- Keeps the inner rings of a milling spindle's two front bearings apart. 300 a year.
- Shaft journal: 45.01 mm. The part is slid on by hand between the bearings.
- Bearings: angular contact, 45 x 75 x 16, back to back, 20 mm apart. Their inner rings are about 54 mm outside at the facing ends.
- Preload is already ground into the bearing pair as a small gap. A shaft nut closes it, and the spacing must not change it.
- An outer spacer, 20 mm long and 67 mm inside, stands still around this one.
- Speed up to 4,000 rpm, in grease. Run-out in the tool taper may be 0.005 mm.
- The nut's clamping force passes through this part to the front bearing.

Length is what matters here. Any difference from the outer spacer adds to or takes from the preload, so both are 20 mm and ground to equal length. The ends must also be parallel: a tilted end would bend the shaft as the nut tightens, and the taper would run out.

A plain sleeve does this. It is turned from tube in 100Cr6, hardened so that the ends don't dent, then ground.

The bore is 45.04 mm, 0.03 over the journal, so it slides on without play that would unbalance it much. The outside is 54 mm, level with the inner rings, which leaves 6.5 mm to the fixed spacer.

Edges have 0.4 mm chamfers. The end faces still bear on about 570 mm².

CAD program (CadQuery, mm):

```python
"""Inner spacer."""

import cadquery as cq

SPACER_L = 20


def sleeve(outer, bore, length, edge=0.4):
    return (
        cq.Workplane("XY")
        .circle(outer / 2)
        .circle(bore / 2)
        .extrude(length)
        .faces("|Z")
        .edges()
        .chamfer(edge)
    )


HUB_D = 54

result = sleeve(HUB_D, 45.04, SPACER_L)
```
